Six wheels a machine, and each needs one distance piece between its two ball bearings: 900 a year.

The bearings are 20 x 47 x 14, and sit on a fixed 20 mm axle inside the wheel's hub. Measured from the first bearing's inward face, the second one's inward face is at 39 mm. Each inner ring's side face is 28.6 mm across. The outer rings turn with the hub, and the piece must not touch them or their rubber seals.

A bolt at the axle's end squeezes both inner rings and this piece together, with up to 25 kN. If the piece is short, the bearings are loaded sideways against each other. It has to slide on by hand. The space is greased and sealed.

The length matters most, because the bolt's force must go through the inner rings and not through the balls. I turn a plain sleeve in S235, with both ends faced square to 39 mm.

The bore is 20.4 mm, which slides over the axle with 0.2 mm a side. The outside is 26 mm, inside the rings' 28.6 mm faces, so it stays off the seals and the turning parts.

Edges are broken by 0.5 mm. That leaves an end face from 21.4 to 25 mm across, or 131 mm². At 25 kN it sees 191 MPa, below the 235 MPa yield, so plain mild steel will do; a much thinner wall would not. Zinc plating protects it in store and when the wheel is opened.

CAD program (build123d, mm):

```python
"""Wheel spacer."""

from collections import namedtuple
from build123d import *

B6204 = (20, 47, 14)
HUB_HALF = 45
LIP_T = 4
LIP_SEAL_ROOM = 8
HUB_LIP = HUB_HALF - LIP_SEAL_ROOM
HUB_BEARINGS = (-34, HUB_LIP - LIP_T - B6204[2])


def outline(corners, plane=Plane.XY):
    """A polygon; a third number rounds that corner."""
    with BuildSketch(plane) as sketch:
        Polygon(*[corner[:2] for corner in corners], align=None)
        for x, y, radius in (corner for corner in corners if len(corner) == 3):
            fillet(sketch.vertices().sort_by_distance((x, y, 0))[0], radius)
    return sketch.sketch


def half_section(points):
    """Radii and heights, to be revolved about Z."""
    return outline(points, Plane.XZ)


def ring_section(bore, outside, z0, z1, edge):
    a, b = bore / 2, outside / 2
    return half_section([(a + edge, z0), (b - edge, z0), (b, z0 + edge), (b, z1 - edge), (b - edge, z1), (a + edge, z1), (a, z1 - edge), (a, z0 + edge)])


Spacer = namedtuple("Spacer", "bore outside length")
WHEEL_SPACER = Spacer(20.4, 26, HUB_BEARINGS[1] - HUB_BEARINGS[0] - B6204[2])
size = WHEEL_SPACER

with BuildPart() as bush:
    revolve(ring_section(size.bore, size.outside, 0, size.length, 0.5), Axis.Z)

result = bush.part
```
